This part closes the back of a robot joint's motor and holds the rotor's rear bearing. Each robot has five such joints, so 1,000 a year.

Take the motor housing's rear face as z = 0, plus toward the motor. The housing is 69.6 mm outside with a 58 mm bore. The stator ends at z = +2.5 and the rotor, 35 mm across, at z = +3.5.

The bearing is 17 x 23 x 4 mm and lies from z = -1 to +3. Its inner ring is fast on the shaft; its outer ring must be free to slide, pushed by a wave washer that needs 1 mm behind it. The front bearing takes all thrust.

A brake's flat counter plate bears on your back face at z = -2. The brake's three M2 studs go into the housing at radius 31.7 mm, at 90°, 210° and 330°, and carry 1 N m. Motor leads pass at x = +24.5 (7 mm bundle room), thermistor leads at x = -25, y = -5.5 (3.5 mm). The shaft runs at 3,000 rpm.

What matters is that the bearing sits true to the stator's bore. Turning does that: the 57.96 mm spigot, which centres the plate in the housing, and the 23.02 mm bearing seat are cut in one chucking. The material is 6061, light and quick to turn.

The seat has 0.02 mm of play, so the outer ring can slide against its washer. It is 5 mm long: 4 for the bearing and 1 for the washer. The spigot part of the plate is too thin for that, so a 26 mm boss stands up 1 mm around the seat. It ends 0.5 mm short of the rotor.

The rim is 2 mm thick and clamped between housing and brake. The brake's torque puts only 1 / (3 x 0.0317) = 10.5 N on each stud, so plain 2.4 mm clearance holes do. They are drilled in a jig with the two lead holes.

The part in FreeCAD (millimetres):

```python
"""Rear plate 70. The housing's rear face, z = 0 in the brief, lies at z = -58.5 here; plus is toward the motor in both."""

import FreeCAD as App
import Part
from FreeCAD import Vector
from math import cos, radians, sin

CLEARANCE = {2: 2.4, 2.5: 2.9, 3: 3.4, 4: 4.5, 5: 5.5, 6: 6.6, 8: 9, 10: 11}
Z = Vector(0, 0, 1)
BEARING_WIDTH, BEARING_LIP, PLATE_RIM = 4, 1, 2
SLIP = 0.04
PILOT = 0.02
WAVE_ROOM = 1
NTC_Y = -5.5
PILLAR_ANGLES = (90, 210, 330)

# One size of joint module. z = 0 is the seam between its two links, and the output looks along +z.
d = 70  # reducer and seat
ring_end, gear_long, motor_long = 13, 16, 22  # lengths: output bearing, strain-wave set, stator
shaft = 17  # bore of the rotor's bearings

z_gear = -ring_end
z_housing = z_gear - gear_long
z_motor = z_housing - BEARING_LIP - BEARING_WIDTH
z_plate = z_motor - motor_long - 0.5
z_wave = z_plate - BEARING_WIDTH
z_rear = z_plate + WAVE_ROOM
stator = d - 12
seat = shaft + 6
lead_at = d / 2 - 10


def hole(at, d, depth):
    """A drilled through hole, upward from its mouth."""
    return Part.makeCylinder(d / 2, depth + 1, at - Z * 0.5, Z)


def polar(r, angle, z=0):
    return Vector(r * cos(radians(angle)), r * sin(radians(angle)), z)


def broken(profile):
    """The corners of a (radius, z) profile; a third number chamfers that corner."""
    points = []
    for before, corner, after in zip([profile[-1], *profile], profile, [*profile[1:], profile[0]]):
        here = Vector(corner[0], 0, corner[1])
        if len(corner) == 3:
            for other in (before, after):
                along = (Vector(other[0], 0, other[1]) - here).normalize()
                points.append(here + along * corner[2])
        else:
            points.append(here)
    return points


def turned(profile):
    """Revolves a profile about the Z axis."""
    points = broken(profile)
    half = Part.Face(Part.makePolygon([*points, points[0]]))
    return half.revolve(Vector(0, 0, 0), Z, 360)


def rear_plate_profile():
    """The rear bearing's outer ring slides in its bore."""
    rim, spigot, bore, boss = z_wave + PLATE_RIM, (stator - SLIP) / 2, (seat + PILOT) / 2, seat / 2 + 1.5
    return [
        (bore, z_rear, 0.3),
        (boss, z_rear),
        (boss, z_plate),
        (spigot, z_plate, 0.4),
        (spigot, rim),
        (d / 2 - 0.2, rim),
        (d / 2 - 0.2, z_wave, 0.3),
        (bore, z_wave, 0.3),
    ]


def rear_plate_holes():
    """For the pillars' studs, and the ways of the motor's and its thermistor's leads."""
    thick = z_plate - z_wave
    pillars = [polar(d / 2 - 3.3, a, z_wave) for a in PILLAR_ANGLES]
    return [
        *(hole(p, CLEARANCE[2], PLATE_RIM) for p in pillars),
        hole(Vector(lead_at - 0.5, 0, z_wave), 7, thick),
        hole(Vector(-lead_at, NTC_Y, z_wave), 3.5, thick),
    ]


result = turned(rear_plate_profile()).cut(rear_plate_holes())
Part.show(result)
```
